One finger pulls this lever to close a remote gripper. A small servo reads its angle and pushes it gently back.

Datum: the servo's output axis, along Y; X runs along the lever.

- Horn and idler: faces at y = ±14.5, 16 mm across, four 1.6 mm holes on a 12 mm circle. Screws may enter 3 mm at most.
- The servo's nose lies between them, and its corners come 13.4 mm from the axis. The rest of the case leaves toward -Z.
- The lever turns 45°: from 17° toward the grip's post to 28° away from it. The post, up to 24 mm wide, lies on the -Z side and may enter the lever.
- Behind the axis stands the grip's plate, from x = -14 to -10 and up to z = 9. The lever must clear it over its whole turn.
- The return push at the lever's end should be about 1 N, from a continuous torque of 0.043 N m.
- It is fitted last, from the +Z side.
- Indoor use, 1,500 a year.

A return push of 1 N from 0.043 N m allows a lever of about 40 mm, so it is 38 mm long and gives 1.1 N at its end.

The lever closes over the grip's post, so it is a channel, open toward the post and 29 mm wide inside. The post enters it with over 2 mm free on each side. The channel's sides are also the fork's cheeks. The channel's draft thins them toward the post, so their outer faces stand at y = ±17.7. That leaves 3 mm at the lowest screws, and once the cheeks are drawn up, 6 mm screws enter horn and idler by no more than the 3 mm allowed. With faces at ±17.5 the cheeks would be 2.8 mm thick there, and the screws would enter by 3.2 mm, 0.2 mm too far. Raised arcs inside stop the lever on the rims as it is pushed on.

Near the axis the front wall rises into a hook that reaches back over the servo's nose. Its inside stays at least 14.5 mm from the axis, against the 13.4 mm that the corners need. It ends 6.5 mm behind the axis, for with the lever fully open, at 28°, its tip comes down to z = 9.75, only 0.75 mm above the grip's plate.

PC-ABS is moulded with one core for the channel and two slides for the flanks. The open end leans 3°, because the mould's halves shut along it.

The part in CadQuery (millimetres):

```python
"""Trigger. Origin on the trigger axis; the channel is open toward the grip."""

import math
import cadquery as cq

WALL = 2.5
DRAFT = 1
FINE_DRAFT = 0.6
NIP = 0.05
SHUT_DRAFT = 3  # where a mould's halves shut on each other
LEAD_IN = 0.4
CLEAR_2 = 2.2
REST_H = 1.2  # arcs inside a fork's cheeks: they end its way in, and centre it on the rims of horn and idler
HORN = 14.5
HORN_D = 16
CIRCLE = 12
CHEEK_HALF = 17.7  # leaves 3 mm at the lowest screws, where the channel's draft thins the cheeks most
REST_X = (2.5, 10.5)
TRIGGER_L, TRIGGER_R, TRIGGER_BORE, HOOK = 38, 9, 5, (-6.5, 7, 17)
FAR = 60


def lean(depth, angle=DRAFT):
    return depth * math.tan(math.radians(angle))


def level(z):
    return cq.Workplane("XY", origin=(0, 0, z))


def round_corners(body, *corners):
    """Round the edges along Y that pass through corners (x, z, radius)."""
    for x, z, radius in corners:
        body = body.edges("|Y").edges(cq.selectors.NearestToPointSelector((x, 0, z))).fillet(radius)
    return body


def fork_gap(radius, half, end):
    """Plan of the gap between two cheeks, with a lead-in at their tips."""
    side = [(-radius - 1, half + 2 * LEAD_IN), (1 - radius, half), (end, half)]
    return [(x, -y) for x, y in side] + side[::-1]


def fork_rests():
    """The rests of a fork that is cored from below: they stand ahead of the horn and above it."""
    (x0, x1), high = REST_X, 2 * HORN_D
    horn = cq.Workplane("XZ").circle(HORN_D / 2 + NIP).extrude(FAR, both=True)
    gap = level(-1).rect(2 * FAR, 2 * (HORN - REST_H)).extrude(high + 2, taper=FINE_DRAFT)
    return (
        cq.Workplane("XZ")
        .polyline([(x0, 0), (x1, 0), (x1 + lean(high), high), (x0 - lean(high), high)])
        .close()
        .extrude(CHEEK_HALF, both=True)
        .cut(horn)
        .cut(gap)
    )


def fork_room(radius, side):
    """The room in a fork that is cored from below; it is narrowest at the upper rims of horn and idler."""
    half = HORN + NIP + lean(radius + 1 + HORN_D / 2, FINE_DRAFT)
    return (
        level(-radius - 1)
        .polyline(fork_gap(radius, half, FAR))
        .close()
        .extrude(30, taper=FINE_DRAFT)
        .intersect(side)
        .cut(fork_rests())
    )


def trigger_room():
    tip, crest, high = HOOK
    side = (
        cq.Workplane("XZ")
        .polyline([
            (-FAR, -FAR), (FAR, -FAR), (FAR, TRIGGER_R - WALL), (crest + 8, TRIGGER_R - WALL),
            (crest - 1, high - WALL), (tip, high - WALL), (tip, FAR), (-FAR, FAR),
        ])
        .close()
        .extrude(FAR, both=True)
    )
    return round_corners(side, (crest + 8, TRIGGER_R - WALL, 5), (crest - 1, high - WALL, 3))


tip, crest, high = HOOK
end = TRIGGER_L - lean(2 * TRIGGER_R, SHUT_DRAFT)  # the open end leans, for the mould's halves shut along it
trigger = (
    cq.Workplane("XZ")
    .moveTo(0, -TRIGGER_R)
    .lineTo(TRIGGER_L, -TRIGGER_R)
    .lineTo(end, TRIGGER_R)
    .lineTo(crest + 9, TRIGGER_R)
    .lineTo(crest, high)
    .lineTo(tip, high)
    .lineTo(tip, high - WALL)
    .lineTo(1, high - WALL - 0.8)
    .lineTo(1, math.sqrt(TRIGGER_R**2 - 1))
    .threePointArc((-TRIGGER_R, 0), (0, -TRIGGER_R))
    .close()
    .extrude(CHEEK_HALF, both=True)
)
trigger = round_corners(
    trigger,
    (TRIGGER_L, -TRIGGER_R, 0.8),
    (end, TRIGGER_R, 0.8),
    (crest + 9, TRIGGER_R, 3),
    (crest, high, 5),
    (tip, high, 0.8),
)
trigger = trigger.cut(fork_room(TRIGGER_R, trigger_room()))

# The four screws of a horn, and the bore
screws = cq.Workplane("XZ").polarArray(CIRCLE / 2, 0, 360, 4).circle(CLEAR_2 / 2).extrude(FAR / 2, both=True)
bore = cq.Workplane("XZ").circle(TRIGGER_BORE / 2).extrude(FAR / 2, both=True)

result = trigger.cut(screws).cut(bore)
```
